Fitted to a meat grinder's outlet, this nozzle leads fresh mince into sausage casings of 28 to 32 mm. It stands against the front face of a 69.9 mm cutting plate, whose holes reach 30.5 mm from the axis and whose rim has a notch for a pin, 5.5 mm wide and cut in to 30.65 mm from the axis, and a ring nut holds it there: the ring's lip has a 63 mm opening, and behind the lip there is room 86 mm across. Mince comes at 120 kg/h or more, a cook gathers a whole casing on the outside, and there is space for 200 mm in front of the plate. It comes off with the ring and is washed hot; 3,000 are made a year.

A casing has to slide on easily and gather up, so the tube is 22 mm outside at the tip and stays under 27 mm for the next 86 mm. The bore at the tip is 19 mm. The whole nozzle is 126 mm long.

At the plate it opens to a 62 mm bell, which passes the ring's 63 mm opening. The mouth is rounded so that it does not cover the outermost holes. A flange 69.5 mm across and 2 mm thick lies under the ring's lip by 3.25 mm all round and seals flat against the plate, except at the notch. There the mouth's edge, 30.95 mm from the axis, leaves 0.3 mm of the notch open, so a little juice can weep into the ring, which has to be washed too.

It is injection moulded in white polypropylene, which stands hot washing. The walls are about 2 mm throughout and thin to 1.5 mm at the tip. The taper that helps the casing on, a little over 1° a side, also lets the long core draw. Large radii between bell and tube leave no corner where meat would lodge.

The part in CadQuery (millimetres):

```python
"""Nozzle."""

import cadquery as cq

NOZZLE_L, NOZZLE_TIP, NOZZLE_BELL = 126, 22, 62
NOZZLE_FLANGE, NOZZLE_WALL = 69.5, 2


def outline(points):
    """A closed outline; a third number rounds that corner."""
    corners = [p[:2] for p in points]
    sketch = cq.Sketch().polygon([*corners, corners[0]])
    for x, y, radius in (p for p in points if len(p) == 3):
        corner = cq.selectors.NearestToPointSelector((x, y, 0))
        sketch = sketch.reset().vertices(corner).fillet(radius)
    return sketch.reset()


def turn(points):
    """Revolves a half section about z."""
    return cq.Workplane("XZ").placeSketch(outline(points)).revolve(360, (0, 0, 0), (0, 1, 0))


bell, tip, wall = NOZZLE_BELL / 2, NOZZLE_TIP / 2, NOZZLE_WALL
outside = [(bell, wall), (bell - 1, 7.5, 8), (tip + 2.5, 28, 35), (tip, NOZZLE_L, 0.6)]
inside = [(tip - 1.5, NOZZLE_L), (tip + 2.5 - wall, 27.3, 35 + wall), (bell - 1 - wall, 6.7, 8 - wall), (bell - wall + 0.3, 0, 2)]

result = turn([(NOZZLE_FLANGE / 2, 0), (NOZZLE_FLANGE / 2, wall), *outside, *inside])
```
